Shaft for a brushless motor supplied as loose rotor and stator. Heights in mm from the pinion's lower face, upward:

- Pinion: bore 8, from 0 to 19, driven by a 2 x 2 x 10 key and held from below by an M8 x 1 locknut 6.5 high.
- Lower bearing, 8 x 22 x 7: 19 to 26, clamped by the same nut.
- Resolver rotor, bore 10.04, bonded: 32 to 48.
- Motor rotor, bore 16, bonded: 74 to 92.
- Upper bearing, 8 x 22 x 7: 96 to 103, inner ring pressed on.
- Brake hub: 108 to 119, bore 6 with a flat 2.5 from the axis; the brake's body ends at 140.

Torque is 0.48 N m at the motor's limit and 0.5 at the brake; speed is 3000 rpm, in both directions. Every part must go on from one end or the other. Ten shafts a year.

The order of the parts gives the shape: thickest in the middle and smaller toward both ends, so everything goes on from one end or the other. It is turned from 42CrMo4 between collet and centre, then milled for the key and the flat.

An 18 mm collar from 48 to 74 separates the two bonded rotors. Each is pushed against its own side, which sets its height while the adhesive cures. The motor rotor's seat is 15.96 mm, leaving 0.02 mm all round for adhesive.

Below, the step from 10 to 8 mm at 26 stops the lower bearing, and nut and pinion clamp it there. Above, an 11.5 mm shoulder stops the upper one on a journal of 8.006 mm.

At the keyseat about 6.8 mm of round section is left: 480 / 62 = 8 MPa in torsion. The 6 mm end sees about 15 MPa from the brake. That end stops at 139, 1 mm inside the brake's body. No part sits on it above the hub, and a shaft 9 mm longer would stand 8 mm out of the brake: a bare, flatted stub that at 3000 rpm can catch hair, a sleeve or a lead.

The model, in build123d:

```python
"""Motor shaft."""

from build123d import *

B608 = (8, 22, 7)
PLAY = 0.04
LEAD = 0.5
MOTOR_JOURNAL = B608[0] + 0.006
ROD_GEAR_Z = 160
MOTOR_BEARING_Z = (179, 256)
STATOR_Z = 232
ROTOR_BORE = 16
RESOLVER_Z = 192
RESOLVER_L = 16
RESOLVER_BORE = 10
SHAFT_Z, SHAFT_END_D = (152.5, 299), 6  # its upper end stays 1 inside the brake, where it can catch nothing
MOTOR_KEY = 2
KEY_L = 10
KEY_Z = 163
CUT = Mode.SUBTRACT


def block(x, y, z, corner=0, mode=Mode.ADD):
    """A block between two values on each axis, its upright edges rounded."""
    with BuildSketch(Plane.XY.offset(z[0])) as plan:
        with Locations((sum(x) / 2, sum(y) / 2)):
            Rectangle(x[1] - x[0], y[1] - y[0])
        if corner:
            fillet(plan.vertices(), corner)
    extrude(plan.sketch, z[1] - z[0], mode=mode)


def span(width):
    return -width / 2, width / 2


def turned(*steps, mode=Mode.ADD):
    """Revolves a half section about z. Each corner is (diameter, z) or (diameter, z, chamfer)."""
    plain, points = [Vector(s[0] / 2, s[1]) for s in steps], []
    for k, (p, step) in enumerate(zip(plain, steps)):
        ends = (plain[k - 1], plain[(k + 1) % len(plain)])
        points += [p + (q - p).normalized() * step[2] for q in ends] if len(step) > 2 else [p]
    with BuildSketch(Plane.XZ) as half:
        Polygon(*points, align=None)
    revolve(half.sketch, Axis.Z, mode=mode)


def keyseat_floor(shaft, key):
    return shaft / 2 - 0.6 * key


def keyseat(shaft, key, z, length):
    with BuildSketch(Plane.YZ.offset(keyseat_floor(shaft, key))) as seat:
        with Locations((0, z + length / 2)):
            SlotOverall(length, key, rotation=90)
    extrude(seat.sketch, key, mode=CUT)


low, high = (z - ROD_GEAR_Z for z in SHAFT_Z)
seat, resolver, rotor = (z - ROD_GEAR_Z for z in (MOTOR_BEARING_Z[0] + B608[2], RESOLVER_Z + RESOLVER_L, STATOR_Z + 2))
upper, d = MOTOR_BEARING_Z[1] - ROD_GEAR_Z, B608[0]
with BuildPart() as shaft:
    turned((0, low), (d, low, 0.8), (d, seat), (RESOLVER_BORE, seat, 0.3), (RESOLVER_BORE, resolver), (18, resolver, LEAD), (18, rotor),
           (ROTOR_BORE - PLAY, rotor), (ROTOR_BORE - PLAY, upper - 3, LEAD), (11.5, upper - 3), (11.5, upper), (MOTOR_JOURNAL, upper),
           (MOTOR_JOURNAL, upper + B608[2] + 1, LEAD), (SHAFT_END_D, upper + B608[2] + 1), (SHAFT_END_D, high, LEAD), (0, high))
    keyseat(d, MOTOR_KEY, KEY_Z - ROD_GEAR_Z, KEY_L)
    block((SHAFT_END_D / 2 - 0.5, d), span(d), (upper + B608[2] + 3, high), mode=CUT)  # flat for the brake's hub

result = shaft.part
```
